The operator of a lift assist holds this upright tube, and a force sensor above it reads his push along its axis. It hangs from a ring with a 31 mm bore, 10 mm deep, whose lower mouth has a 0.5 mm chamfer and whose top is screwed flat against the sensor. It ends below in a plastic guide disc with a 31.7 mm cup, 6 mm deep. Between the two it wears three rubber grips, each 135 mm long and made for a 31.75 mm tube. A fixed 25.4 mm steel tube runs through its middle and must never be touched, even with a sideways push of 200 N. Low weight helps the sensor. The yearly number is 40.

The grips call for a 31.75 mm outside, which is a stock size in 6061 with a 1.6 mm wall. That leaves 1.6 mm of air round the inner tube. A 200 N push in the middle bends it 200 × 424³ / (48 × 70,000 × 17,300) = 0.26 mm, so it stays clear.

Its length is 424 mm: 10 in the ring, 405 under the grips, 6 in the disc and 3 to spare. Stock tube only needs facing at both ends and one seat turned. The top 10 mm go down to 31.08 mm, a press fit in the ring. The shoulder below is only 0.34 mm wide, so it slips into the ring's chamfer and can't stop the ring square: the tube's end could stand 0.13 mm proud and hold the ring off the sensor. So lay the ring top down on a flat plate, and press the tube in until its end meets the plate. About 1.3 mm of wall remains there. The foot keeps its full diameter and is knurled to grip the disc. Anodising protects it from sweat.

The part in build123d (millimetres):

```python
"""Handle tube. Its top is turned down to press into the ring; its foot is knurled for the disc."""

from build123d import *

LEAD = 0.5  # lead-in chamfer
SENSOR_TOP = -62
SENSOR_ROOF = 14
SENSOR_CELL = 20
RING_Z = SENSOR_TOP - SENSOR_ROOF - SENSOR_CELL
RING_H = 10
HANDLE_D = 31.75
HANDLE_WALL = 1.6
HANDLE_SEAT = 31
DISC_T = 12
DISC_Z = -514
HANDLE_L = RING_Z - DISC_Z + DISC_T / 2


def half_section(*points):
    """The (radius, z) outline of a turned piece; a third number rounds that corner."""
    with BuildSketch() as section:
        Polygon(*[p[:2] for p in points], align=None)
        for r, z, radius in (p for p in points if len(p) == 3):
            fillet(section.vertices().sort_by_distance((r, z, 0))[0], radius)
    return Plane.XZ * section.sketch


r, hole, fit = HANDLE_D / 2, HANDLE_D / 2 - HANDLE_WALL, (HANDLE_SEAT + 0.08) / 2
with BuildPart() as part:
    revolve(half_section((hole, 0), (r, 0), (r, HANDLE_L - RING_H), (fit, HANDLE_L - RING_H), (fit, HANDLE_L - LEAD), (fit - LEAD, HANDLE_L), (hole, HANDLE_L)), Axis.Z)

result = part.part
```
